Front part of a robot's head, which offers a tablet to a standing person. Datum: centre of the head's underside, y to the rear.
- Outside matches the modules below: 400 square, 360 high, upright corners R65.
- A glued back part begins at y 130, with tongues 4 thick and 4 long at x ±191.
- Foot plate below: M4 screws at (±162, ±66) and (±66, −162).
- A glued top panel, 362 wide and 4 thick, lies flush from y −81 back. It carries 20 N, and its pen wells hang 86 deep.
- Tablet 236 by 164 by 7.5, upright, 0.44 kg, its screen 197 high and centred, to be seen and touched whole; lifted out by hand, must not slide, a 2 mm rubber strip under its foot.
- Print bed 400 by 350; four a year.

Ending at y 130, this part is 330 deep and fits the bed upright, printed in white PLA with 2 mm walls. Props carry the ledge from inside and come out through the open back.

The tablet stands in a recess 260 wide and 100 deep, open at the top, which leaves 48 on each side for fingers. Its foot sits in a groove 20 deep behind the ledge's front edge, and its top leans on the recess's back wall. Those two contacts lie 81 apart from front to back and give a lean of 18°, with no clip to undo. The groove keeps the foot from sliding out, but it also hides the foot of the tablet's face, where the bezel is only 19.5 high. A groove 36 deep would hide the lowest 33, and put the lowest 14 of the screen behind the ledge, out of a finger's reach. At 20 deep it hides 16.5, all of it bezel, and still leaves a wall 18 high above the rubber to hold the foot.

Near the top the walls grow in at 45° to a seat about 11 wide for the panel, with 0.7 round it for shrinkage, to be filled with epoxy. The left tongue's groove has 0.3 a side and locates the back. The right one has 1.2, because two large prints never match exactly.

The part in CadQuery (millimetres):

```python
"""Head shell."""

import cadquery as cq

PITCH = 370
PLATE_T = 5                       # two plates make the dark gap between modules
MODULE_H = PITCH - 2 * PLATE_T
MODULE_W, CORNER_R, EDGE_R = 400, 65, 15
BED_BEVEL = 9                     # the lower round runs out in a bevel that prints without support
SEAM_Y = 130                      # the printer's bed is 350 deep: the back is a glued part of its own
WALL, SKIN = 2, 2.4               # upright walls, level skins
RIM_W = 30                        # corbelled rim that closes a shell's top without support
SEAM_FLANGE, TONGUE, GLUE_GAP = (16, 6), 4, 0.3  # the flanges' faces are bonded with epoxy
SEAM_FLOAT = 1.2                  # play each side of the right tongue, for the prints' shrinkage; the left one locates the back
RECESS_W, RECESS_DEPTH, RECESS_R, LEDGE_Z = 260, 100, 20, 100
GROOVE_L, GROOVE_W, GROOVE_FRONT = 210, 26, -181
GROOVE_DEPTH = 20                 # hides only bezel, none of the tablet's screen
TOP_MARGIN, TOP_T = 19, 4          # wells and tray hang from a panel that is glued into the rim
TOP_GAP = 0.7                     # room round the panel for the prints' shrinkage, filled flush with white epoxy
TOP_SEAT_Z = MODULE_H - TOP_T - 2  # underside of the panel's seat
RING_D = 300
EDGE_SCREW = (162, 66)
BOSS_D = 14
UP = (True, True, False)


def insert_r(thread):
    """Radius of the hole that the stock heat-set inserts ask for."""
    return (thread + 1) / 2


def fourfold(x, y):
    """A point and its mirror image in the diagonal, in all four quarters."""
    return [p for a, b in ((x, y), (y, x)) for p in ((a, b), (-b, a), (-a, -b), (b, -a))]


EDGE_SCREWS = fourfold(*EDGE_SCREW)


def rounded_rect(width, height, radius):
    return cq.Sketch().rect(width, height).vertices().fillet(radius)


def shell_block(inset):
    """A module's rounded block, drawn in by a wall for the room inside it."""
    low = SKIN if inset else 0
    width = MODULE_W - 2 * inset
    bevel = BED_BEVEL - inset / 2
    return (
        cq.Workplane(origin=(0, 0, low))
        .placeSketch(rounded_rect(width, width, CORNER_R - inset))
        .extrude(MODULE_H - 2 * low)
        .faces("<Z").edges().chamfer(bevel)
        .edges().filter(lambda e: abs(e.Center().z - low - bevel) < 0.01)
        .fillet(EDGE_R - inset)
    )


def shell_floor():
    """Bosses for the foot plate's inserts, and the flanges along the seam."""
    bosses = (
        cq.Workplane(origin=(0, 0, SKIN / 2))
        .pushPoints(EDGE_SCREWS)
        .circle(BOSS_D / 2)
        .extrude(12 - SKIN / 2)
    )
    flanges = (
        cq.Workplane()
        .pushPoints([(s * (MODULE_W - SEAM_FLANGE[0] - WALL) / 2, SEAM_Y) for s in (-1, 1)])
        .rect(SEAM_FLANGE[0], 2 * SEAM_FLANGE[1])
        .extrude(MODULE_H - EDGE_R + 2)
    )
    return bosses.union(flanges)


def floor_opening():
    return cq.Workplane().box(RING_D, RING_D, SKIN, centered=UP).edges("|Z").fillet(BOSS_D)


def seam_cutter(play, right_play):
    """All that lies behind the seam, with the two tongues that reach forward."""
    cutter = cq.Workplane(origin=(0, SEAM_Y, -1)).box(
        2 * MODULE_W, MODULE_W, MODULE_H + 2, centered=(True, False, False)
    )
    half = (MODULE_H - 2 * RIM_W + 4 * play) / 2
    reach = TONGUE + play
    for s, side_play in ((-1, play), (1, right_play)):
        x = s * (MODULE_W - SEAM_FLANGE[0] - WALL) / 2
        tongue = (
            cq.Workplane("YZ", origin=(x, SEAM_Y, MODULE_H / 2))
            .polyline([(0, -half), (0, half), (-reach, half - reach), (-reach, reach - half)])
            .close()
            .extrude(TONGUE / 2 + side_play, both=True)
        )
        cutter = cutter.union(tongue)
    return cutter


def corbel(top):
    """The rim of a shell, which grows in from its walls at 45 degrees up to this height."""
    base = cq.Workplane(origin=(0, 0, top - RIM_W))
    opening = base.placeSketch(rounded_rect(MODULE_W, MODULE_W, CORNER_R)).extrude(RIM_W, taper=45)
    return (
        cq.Workplane(origin=(0, 0, top - RIM_W))
        .box(MODULE_W + 2, MODULE_W + 2, RIM_W + EDGE_R, centered=UP)
        .cut(opening)
    )


def recessed_block(inset):
    """The head's block with the tablet recess, drawn in by a wall for the room inside it."""
    recess = cq.Workplane(
        origin=(0, -RECESS_DEPTH - MODULE_W / 2 + inset, LEDGE_Z - (SKIN if inset else 0))
    ).box(RECESS_W + 2 * inset, 2 * RECESS_DEPTH, MODULE_H, centered=(True, False, False))
    recess = recess.edges("|Z" if inset else None).fillet(RECESS_R + inset)
    return shell_block(inset).cut(recess)


def top_opening(margin):
    """The head's top behind the recess, so far inside its edges."""
    front = RECESS_DEPTH - MODULE_W / 2 + margin
    return (
        cq.Workplane(origin=(0, front, MODULE_H - TOP_T))
        .box(MODULE_W - 2 * margin, MODULE_W / 2 - margin - front, TOP_T, centered=(True, False, False))
        .edges("|Z and >Y").fillet(CORNER_R - margin)
        .edges("|Z and <Y").fillet(RIM_W - margin + 2)
    )


def head_room():
    # Posts behind the cheeks' rounded edges
    posts = (
        cq.Workplane(origin=(0, 0, LEDGE_Z))
        .pushPoints([(s * RECESS_W / 2, -MODULE_W / 2) for s in (-1, 1)])
        .polygon(4, (EDGE_R + 10) * 2 ** 0.5)
        .extrude(MODULE_H)
    )
    # The corbel runs round the recess too, and closes the cheeks
    recess_corbel = (
        cq.Workplane(origin=(0, -RECESS_DEPTH / 2 - MODULE_W / 2, TOP_SEAT_Z - RIM_W))
        .placeSketch(rounded_rect(RECESS_W, 3 * RECESS_DEPTH, RECESS_R))
        .extrude(RIM_W + 1, taper=-45)
    )
    room = recessed_block(WALL).cut(posts).cut(corbel(TOP_SEAT_Z)).cut(recess_corbel)
    room = room.faces(">Z").wires().toPending().extrude(MODULE_H - SKIN - TOP_SEAT_Z)
    # The sill that holds the tablet's groove
    sill = cq.Workplane(
        origin=(0, GROOVE_FRONT + GROOVE_W + WALL - RECESS_DEPTH, LEDGE_Z - GROOVE_DEPTH - SKIN)
    ).box(
        RECESS_W + 2 * EDGE_R + 2, RECESS_DEPTH, GROOVE_DEPTH + SKIN + RECESS_R,
        centered=(True, False, False),
    )
    return room.cut(sill).union(floor_opening()).cut(shell_floor())


def head():
    shell = recessed_block(0)
    mouth = shell.faces("<Y").edges().filter(
        lambda e: e.Center().z > LEDGE_Z / 2 and abs(e.Center().x) < RECESS_W / 2 + 1
    )
    top = shell.edges().filter(lambda e: e.Center().z > MODULE_H - 0.01)
    groove = (
        cq.Workplane(origin=(0, GROOVE_FRONT + GROOVE_W / 2, LEDGE_Z - GROOVE_DEPTH))
        .box(GROOVE_L, GROOVE_W, GROOVE_DEPTH, centered=UP)
        .edges("|Z").fillet(4)
    )
    inserts = cq.Workplane().pushPoints(EDGE_SCREWS).circle(insert_r(4)).extrude(12)
    return (
        shell.newObject([*mouth.vals(), *top.vals()]).fillet(EDGE_R)
        .cut(groove)
        .cut(head_room())
        .cut(top_opening(TOP_MARGIN - TOP_GAP))
        .cut(inserts)
    )


whole = head()

result = whole.cut(seam_cutter(GLUE_GAP, SEAM_FLOAT))
```
